Closing the back of a 130 mm servo motor to IP65, this part carries the rear bearing (47 mm outside, 14 wide, its front face 8 mm behind the housing's end face), which takes 190 N sideways and must slide endways against a wave spring that needs 2.2 mm behind it. It enters the housing's 124 mm bore by up to 7 mm with a 2 mm O-ring, and meets four M5 threads at 68 mm radius at 59, 149, 239 and 329° and a 6 mm dowel at 121° standing out 5 mm (seen from the rear, top at 90°). On its rear side, 30 mm behind the housing, it takes a cover with a 76 mm bore 7.5 deep, an O-ring and four M4 screws at 47 mm radius on the diagonals, plus two M3 encoder screws at 28.5 mm radius at 0 and 180°, while a 16 mm shaft passes through; 10,000 are needed a year.

Two registers, a bearing seat and many bosses in one piece, 10,000 times a year, point to die casting in A380, with only the fits turned.

The bearing seat is bored to 47.02 so the outer ring can slide. It runs to a shoulder 24.2 mm behind the housing face: 8 to the bearing, 14 for its width and 2.2 for the spring. Four 3 mm ribs tie this hub to the rim in front of a 4 mm wall.

Both registers have grooves whose floors lie 1.6 mm from the mating bore, which squeezes a 2 mm ring by a fifth. The M4 and M3 holes lie inside the sealed space or lead into it, so they are blind, in bosses on the inner side. The M5 holes go right through, outside the O-ring.

The outline continues the finned body, tapering 0.75° so that it leaves the die. Cored holes from the front hollow the thick lobes. The dowel hole has 0.2 mm of play, so it sets the angle while the register does the centring.

CAD program (build123d, mm):

```python
"""Rear shield."""

import functools
import math
from build123d import *

SIZE = 130
HALF = SIZE / 2
ARM = 42.5  # half the width of each face; the notches between them clear the mounting bolts
BARREL_R = 64.8  # the floor of the notches and grooves
BAND = 16.5  # half the height of the plain band on each side
FIN_GROOVES = [(BAND, 20.5), (23, 26), (28.5, 33), (35.5, 40)]  # on the side of the thick fin the last is left out
SHALLOW_GROOVE = 2.5  # depth of the groove beside the thick fin
TOP_GROOVE, TOP_GROOVE_DEPTH = (29.5, 33.5), 2
EDGE_R, FIN_R = 1, 0.6
TIE_R, TIE_ANGLES = 68, (59, 149, 239, 329)  # the M5 screws of both end pieces
DOWEL_ANGLE = 121
DOWEL_D = 6
DOWEL_DEPTH = 7
DOWEL_PLAY = 0.2
LOBE_ANGLES = (31, 121, 211, 301)  # the lobes that have no screw
SHIELD_PIN_D = 5.8
SIDE_PIN_D = 5.4
SIDE_PIN = (65.4, -7.5)
CLEAR = {3: 3.4, 4: 4.5, 5: 5.5}  # clearance holes, ISO 273
PITCH = {3: 0.5, 4: 0.7, 5: 0.8}
STOCK = 0.6  # on the castings' machined faces
PILOT_PLAY = 0.07  # off each register's diameter
LEAD_IN = 0.5
GLAND_WIDTH = 2.8
GLAND_DEPTH = 1.6
GLAND_LAND = 2
REGISTER_D = 124
REGISTER_WALL = 2.9
REAR_REGISTER_L = 7  # the most that the housing's bore takes
FLANGE_T = 17
RIB_T = 3
HOUSING_L = 141
REAR_AT = FLANGE_T + HOUSING_L
SHIELD_L = 30
SHIELD_DRAFT = 0.75  # its fins taper toward the rear
SHIELD_WALL, SHIELD_RIB_H, SHIELD_PIN_L = 4, 9, 27.5
REAR_BEARING, REAR_BEARING_AT = (20, 47, 14, 28.6), 166  # 6204
SLIDING_PLAY = 0.02  # of the rear bearing in its seat
WAVE_GAP = 2.2
SHIELD_HUB_Z, SHIELD_SHOULDER_Z = REAR_BEARING_AT - REAR_AT - 1, REAR_BEARING_AT - REAR_AT + REAR_BEARING[2] + WAVE_GAP
REAR_HUB_D, REAR_SHOULDER_D, SHIELD_HOLE_D = 56, 37, 19
COVER_REGISTER_D, COVER_REGISTER_ID, COVER_REGISTER_L = 76, 69, 7
COVER_SCREW_R, COVER_SCREW_ANGLES, COVER_TAP = 47, (45, 135, 225, 315), 10.5
FOOT_R, FOOT_ANGLES, FOOT_TAP = 28.5, (0, 180), 6.5  # the encoder's M3 screws


def polar(r, angle):
    return r * math.cos(math.radians(angle)), r * math.sin(math.radians(angle))


def lean(depth, draft):
    return depth * math.tan(math.radians(draft))


def around(r, angles):
    return [polar(r, a) for a in angles]


def square(across, along=None):
    return [(i * across / 2, j * (along or across) / 2) for i, j in ((1, 1), (-1, 1), (-1, -1), (1, -1))]


def outline(corners, plane=Plane.XZ):
    """A sketch through the corners; a third number rounds that corner. On XZ they are (radius, station)."""
    with BuildSketch(plane) as sketch:
        Polygon(*[c[:2] for c in corners], align=None)
        for x, y, r in (c for c in corners if len(c) == 3):
            fillet(sketch.vertices().sort_by_distance((x, y, 0))[0], r)
    return sketch.sketch


def tap_drill_depth(size, thread):
    return thread + 2.5 * PITCH[size]


def blind_hole(d, depth, thread=None):
    """A drilled hole from z = 0 down, with the drill's point; thread: (size, length) at its mouth."""
    mouth = [(thread[0] / 2, 0), (thread[0] / 2, -thread[1]), (d / 2, -thread[1])] if thread else [(d / 2, 0)]
    with BuildPart() as hole:
        revolve(outline([(0, 0), *mouth, (d / 2, -depth), (0, -depth - lean(d / 2, 20))]), Axis.Z)
    return hole.part


def core_pin(d, depth):
    """A drafted pin of a die, from z = 0 down."""
    with BuildPart() as pin:
        revolve(outline([(0, 0), (d / 2, 0), (d / 2 - lean(depth, 1.2), -depth, 0.8), (0, -depth)]), Axis.Z)
    return pin.part


def tapped_hole(size, thread):
    return blind_hole(size - PITCH[size], tap_drill_depth(size, thread), (size, thread))


def rib(angle, inner, outer, width, foot, top):
    """A drafted radial rib between two radii, with a rounded crest and roots; it stands on the face at foot."""
    way, across = math.copysign(1, top - foot), Plane.YZ.rotated((0, 0, angle)).offset(inner)
    w, root = width / 2, foot - way * 0.05
    side = [(w + 1.5, foot - way), (w + 1.5, root), (w + 0.3, root, 0.7), (w - 0.25, top, 1)]
    with BuildPart() as bar:
        extrude(outline(side + [(-c[0], *c[1:]) for c in side[::-1]], across), amount=outer - inner, dir=across.z_dir)
    return bar.part


def register(d, length, foot, way, out):
    """The corners of what is turned away round a register with its O-ring groove; it rises from foot toward way."""
    r, root, tip = (d - PILOT_PLAY) / 2, d / 2 - GLAND_DEPTH, foot + way * length
    near, far = foot + way * GLAND_LAND, foot + way * (GLAND_LAND + GLAND_WIDTH)
    return [(out, foot), (r, foot), (r, near), (root, near), (root, far), (r, far), (r, tip - way * LEAD_IN), (r - LEAD_IN, tip), (r - 4.6, tip), (r - 4.6, tip + way), (out, tip + way)]


@functools.cache
def frame_section(finned=True, inset=0.0):
    """The body's outline: a cross over a round barrel. It repeats by a half turn."""
    wider = 2 * inset
    with BuildSketch(mode=Mode.PRIVATE) as grooves:
        with PolarLocations(0, 2):
            for low, high in FIN_GROOVES + [(-b, -a) for a, b in FIN_GROOVES[:2]]:
                with Locations((HALF, (low + high) / 2)):
                    Rectangle(HALF, high - low + wider)
            with Locations((HALF, -sum(FIN_GROOVES[2]) / 2)):
                Rectangle(2 * SHALLOW_GROOVE + wider, FIN_GROOVES[2][1] - FIN_GROOVES[2][0] + wider)
        with Locations(*square(sum(TOP_GROOVE), SIZE)):
            Rectangle(TOP_GROOVE[1] - TOP_GROOVE[0] + wider, 2 * TOP_GROOVE_DEPTH + wider)
    with BuildSketch() as section:
        Rectangle(SIZE - wider, 2 * ARM - wider)
        Rectangle(2 * ARM - wider, SIZE - wider)
        if finned:
            add(grooves.sketch, mode=Mode.SUBTRACT)
        Circle(BARREL_R - inset)
        fillet(section.vertices(), FIN_R if finned else EDGE_R)
    return section.sketch


def beside(angle, r, turn):
    """A place in the lobe at that angle, turned toward its notch."""
    return polar(r, angle + (turn if angle % 90 < 45 else -turn))


def shield_pins():
    """They hollow the shield's lobes from the housing's side; the finned lobes need none."""
    pins = [(place, SHIELD_PIN_D) for place in around(TIE_R, TIE_ANGLES + LOBE_ANGLES[1::2])]
    pins += [(beside(a, *SIDE_PIN), SIDE_PIN_D) for a in TIE_ANGLES[::2] + LOBE_ANGLES[1::2]]
    return [Location((x, y, -STOCK), (180, 0, 0)) * core_pin(d, SHIELD_PIN_L) for (x, y), d in pins]


@functools.cache
def shield_casting():
    """The die parts at the face that meets the housing."""
    back, floor, rim = SHIELD_L + STOCK, SHIELD_L - SHIELD_WALL, REGISTER_D / 2 + STOCK
    nose, tail, ring = -REAR_REGISTER_L - STOCK, SHIELD_L + COVER_REGISTER_L + STOCK, COVER_REGISTER_D / 2 + STOCK
    room, hub_end, seat, shoulder = REGISTER_D / 2 - REGISTER_WALL, SHIELD_HUB_Z, REAR_BEARING[1] / 2 - STOCK, SHIELD_SHOULDER_Z - STOCK
    with BuildPart() as casting:
        loft([Pos(0, 0, -STOCK) * frame_section(), Pos(0, 0, back) * frame_section(True, lean(back + STOCK, SHIELD_DRAFT))], ruled=True)
        Cylinder(rim - 2, SIZE, mode=Mode.SUBTRACT)
        # the dish: register, wall, bearing hub and the cover's register
        revolve(outline([
            (room + 0.05, nose), (rim - 0.2, nose), (rim + 0.2, -STOCK), (rim + 0.2, back), (ring + 0.2, back, 0.6), (ring - 0.2, tail),
            (COVER_REGISTER_ID / 2 + 0.2, tail), (COVER_REGISTER_ID / 2 - 0.2, SHIELD_L, 1), (SHIELD_HOLE_D / 2, SHIELD_L), (SHIELD_HOLE_D / 2 + 0.4, floor),
            (REAR_SHOULDER_D / 2 - 0.3, floor, 1), (REAR_SHOULDER_D / 2, shoulder), (seat - 0.3, shoulder, 0.8), (seat + 0.3, hub_end),
            (REAR_HUB_D / 2, hub_end, 1), (REAR_HUB_D / 2 + 0.8, floor, 2), (room - 0.6, floor, 1.2)]), Axis.Z)
        add([rib(a, REAR_HUB_D / 2 - 1, rim - 3, RIB_T, floor, floor - SHIELD_RIB_H) for a in COVER_SCREW_ANGLES])
        with Locations(Pos(0, 0, floor + 1)):  # bosses round the blind holes
            with Locations(*around(COVER_SCREW_R, COVER_SCREW_ANGLES)):
                Cone(4, 4.6, 12, align=(Align.CENTER, Align.CENTER, Align.MAX))
            with Locations(*around(FOOT_R, FOOT_ANGLES)):
                Cone(3.4, 3.9, 8, align=(Align.CENTER, Align.CENTER, Align.MAX))
        add(shield_pins(), mode=Mode.SUBTRACT)
    return casting.part


seat, hub_end, shoulder = (REAR_BEARING[1] + SLIDING_PLAY) / 2, SHIELD_HUB_Z, SHIELD_SHOULDER_Z
with BuildPart() as shield:
    add(shield_casting())
    revolve(outline(register(REGISTER_D, REAR_REGISTER_L, 0, -1, SIZE)), Axis.Z, mode=Mode.SUBTRACT)
    revolve(outline(register(COVER_REGISTER_D, COVER_REGISTER_L, SHIELD_L, 1, SIZE)), Axis.Z, mode=Mode.SUBTRACT)
    revolve(outline([(0, hub_end), (seat + LEAD_IN, hub_end), (seat, hub_end + LEAD_IN), (seat, shoulder), (0, shoulder)]), Axis.Z, mode=Mode.SUBTRACT)  # bearing seat
    with Locations(Location((*polar(TIE_R, DOWEL_ANGLE), 0), (180, 0, 0))):
        add(blind_hole(DOWEL_D + DOWEL_PLAY, DOWEL_DEPTH), mode=Mode.SUBTRACT)
    with Locations(Pos(0, 0, SHIELD_L)):
        with Locations(*around(TIE_R, TIE_ANGLES)):
            Hole(CLEAR[5] / 2, SHIELD_L)
        with Locations(*around(COVER_SCREW_R, COVER_SCREW_ANGLES)):
            add(tapped_hole(4, COVER_TAP), mode=Mode.SUBTRACT)
        with Locations(*around(FOOT_R, FOOT_ANGLES)):
            add(tapped_hole(3, FOOT_TAP), mode=Mode.SUBTRACT)

result = shield.part
```
